The welding-return socket on a positioner's cradle must stay insulated from the steel wall that it is clamped in. An insulating disc already does this in front and in the hole. What's missing is the piece behind the wall, under the nut.

Requirements:
- Socket body: M18 thread. Brass nut 24 mm across flats and 4 mm thick.
- Hole in the wall: 34 mm, with two flats 30 mm apart.
- The socket's cable lug seats 14 mm behind the wall; the nut and this piece must fit in between.
- It carries the nut's clamping force, sits beside a joint that passes 300 A at 60% duty, and sees some metal dust.
- One per machine, 40 machines a year.

It has to insulate and also take a nut's pressure for years beside a warm joint. A soft plastic would creep there and let the socket loosen, so I use phenolic laminate, milled from sheet as a plain ring. A laser would char its edges, and char conducts.

The outside is 48 mm. That gives 7 mm of bearing on the wall all round the 34 mm hole, and about 10 mm of surface between the nut's corners and the ring's edge, so a little metal dust won't bridge it. The 18.2 mm bore slips over the M18 body and keeps the ring centred.

At 4 mm thick it spans the hole under the nut. Ring and nut together take 8 of the 14 mm, which leaves 6 mm before the cable lug.

CAD program (FreeCAD, mm):

```python
"""Earth washer."""

import FreeCAD as App
import Part
from FreeCAD import Vector

EARTH_DISC_PLAY = 0.2
SOCKET_D = 18

d = 48
bore = SOCKET_D + EARTH_DISC_PLAY
t = 4

ring = Part.makeCylinder(d / 2, t).cut(Part.makeCylinder(bore / 2, t))

result = ring
Part.show(result)
```
